A 10 litre solvent vessel stands loose on a small stool beside a machine and could be knocked over. We want something that holds it upright near its top but lets it be lifted straight out for refilling. At that height the vessel has a round bead 220 mm across and 8 mm high. The only support is a post of 50 mm square steel tube, open at the top, which ends level with the bead's lower edge. Its centre is 145 mm behind the vessel's axis and 20 mm to the right, with its sides square to those directions. Allow for a sideways push of 100 N, and for splashed solvent. One goes on each machine, 20 a year.

A closed ring holds the vessel in every direction and leaves the way up free. The bore is 224 mm, 2 mm clear of the bead all round, so the vessel lifts out without jamming and can hardly lean.

Ring and arm are one flat piece of 5 mm S235, cut on the laser with no folds. The ring is 10 mm wide. A push to one side is the worst case, because it bends the ring where it leaves its support. There 100 N gives at most about 0.65 x 100 x 117 = 7,600 N mm, or 91 MPa in the 10 x 5 mm section, so it needs no more width.

A 50 mm wide tab runs from the ring to the far side of the post. It has the tube's width and corner radius, so it also closes the open top and can be welded all round. At 5 mm thick and level with the post's top, the ring lies within the height of the bead. It is powder coated together with the frame.

The model, in CadQuery:

```python
"""Vessel hoop. About the vessel's axis; its tab closes the top of the post."""

import cadquery as cq

CAB_X = 1580
CAB_W = 600
TUBE = 50
RACK_T = 5
VESSEL = (2135, 1570)
VESSEL_D = 216
HOOP_BORE = VESSEL_D + 8
HOOP_W = 10
HOOP_POST_Y = 1715
BASE_XS = (CAB_X + TUBE / 2, CAB_X + CAB_W - TUBE / 2)
TUBE_R = 4.5

x, y = BASE_XS[1] - VESSEL[0], HOOP_POST_Y - VESSEL[1]

tab = (
    cq.Workplane("XY")
    .center(x, y + TUBE / 2 - y / 2)
    .rect(TUBE, y)
    .extrude(RACK_T)
    .edges("|Z")
    .fillet(TUBE_R)
)
bore = cq.Workplane("XY").circle(HOOP_BORE / 2).extrude(RACK_T)

result = (
    cq.Workplane("XY")
    .circle(HOOP_BORE / 2 + HOOP_W)
    .extrude(RACK_T)
    .union(tab)
    .cut(bore)
)
```
